We need a short link for a walking robot that pupils pin together by hand. Mostly it fills the space between the two side pieces of a leg's rocker. Elsewhere it works as a packer, a bearer or a short tie in the frame.

It has three joints in line, at 0, 8 and 16 mm. Each takes a 4.8 mm snap pin with friction ribs 4.94 mm across. The pin's flange, 5.9 mm across and 1.5 mm long, is centred between two layers. Its 5.5 mm barbs must catch 0.8 mm below the link's outer face, on a 45° flank. In some places the first joint turns on a 4.76 mm rod instead.

Layers are 8 mm apart and parallel links may lie 8 mm away. Where the link is a tie, moving links pass close by on its outer face. A blocked leg puts about 35 N along the link. Indoor use; 480,000 a year.

At 480,000 a year this is a moulding. ABS is enough: at a hole, two walls totalling 2.5 mm by 6.2 mm carry the 35 N, which is 2.3 MPa.

The link is 7.4 mm wide and 7.8 mm thick, so it clears its neighbours on the 8 mm grid. The mould parts at half thickness, with 0.6° of draft each way. The holes are 4.9 mm at the middle, where the core pins meet, so they grip the pin's ribs and still turn on the rod.

Each hole has a 6.2 × 0.8 mm counterbore on both faces. It takes either half a flange or the barbs, so the link fits either way up. The 0.3 mm lead-in below it gives the barbs their 45° seat.

Solid plastic between the holes would sink. Pockets from both faces leave a 1.4 mm web, 1.2 mm side walls and a 7 mm boss round each hole. A 0.25 mm chamfer round both faces keeps passing links from catching.

The part in build123d (millimetres):

```python
"""Beam 3."""

import math
from build123d import *

PITCH = 8
DRAFT = 0.6
BEAM_W = 7.4
BEAM_T = 7.8
HOLE_D, CBORE_D, CBORE_H = 4.9, 6.2, 0.8
HOLE_BOSS_D, POCKET_W, WEB_T = 7, 5, 1.4
LEAD_IN, EDGE = 0.3, 0.25  # chamfers at the mouths of holes, and round the faces of links that pass each other


def pin_hole_profile():
    """Half section of a counterbored pin hole about X; it is narrowest in the middle, where the core pins meet."""
    end, floor, slope = BEAM_T / 2, BEAM_T / 2 - CBORE_H, math.tan(math.radians(DRAFT))
    mouth = HOLE_D / 2 + slope * (floor - LEAD_IN)
    half = [(end, 0), (end, CBORE_D / 2), (floor, CBORE_D / 2 - slope * CBORE_H), (floor, mouth + LEAD_IN), (floor - LEAD_IN, mouth)]
    return half + [(0, HOLE_D / 2)] + [(-x, r) for x, r in reversed(half)]


def pin_hole(axis=Axis.X):
    with BuildPart() as cutter:
        with BuildSketch(Plane.XY if axis == Axis.X else Plane.ZX):
            Polygon(*pin_hole_profile(), align=None)
        revolve(axis=axis)
    return cutter.part


def face_edges(part):
    """The edges round a flat piece's two faces."""
    levels = part.edges().group_by(Axis.Z)
    return levels[0] + levels[-1]


def web_pockets(pitch):
    """What is cored out of both faces of a beam between two holes."""
    face = Plane.XY.offset(BEAM_T / 2)
    with BuildPart() as pockets:
        with BuildSketch(face):
            Rectangle(pitch, POCKET_W)
        extrude(amount=(BEAM_T - WEB_T) / 2, dir=(0, 0, -1), taper=DRAFT)
        with BuildSketch(face.offset(-CBORE_H)):
            with GridLocations(pitch, 0, 2, 1):
                Circle(HOLE_BOSS_D / 2)
        extrude(amount=BEAM_T / 2, dir=(0, 0, -1), taper=-DRAFT, mode=Mode.SUBTRACT)
        mirror(about=Plane.XY)
    return pockets.part


def perforated(holes, inside_corner=None):
    """A beam through the given hole centres."""
    spans = [Location((a + b) / 2, math.degrees(math.atan2((b - a).Y, (b - a).X))) for a, b in zip(holes, holes[1:])]
    pitch = (holes[1] - holes[0]).length
    pockets = web_pockets(pitch)
    with BuildPart() as beam:
        with BuildSketch() as outline:
            with Locations(*spans):
                SlotCenterToCenter(pitch, BEAM_W)
            if inside_corner:
                fillet(outline.vertices().sort_by_distance(inside_corner)[0], LEAD_IN)
        extrude(amount=BEAM_T / 2, taper=DRAFT, both=True)
        chamfer(face_edges(beam), EDGE)
        with Locations(*holes):
            add(pin_hole(Axis.Z), mode=Mode.SUBTRACT)
        with Locations(*spans):
            add(pockets, mode=Mode.SUBTRACT)
    return beam.part


def make_beam(count):
    return perforated([Vector(k * PITCH, 0) for k in range(count)])


result = [make_beam(count) for count in (3, 5, 7, 9, 11, 13, 15) if count == 3][0]
```
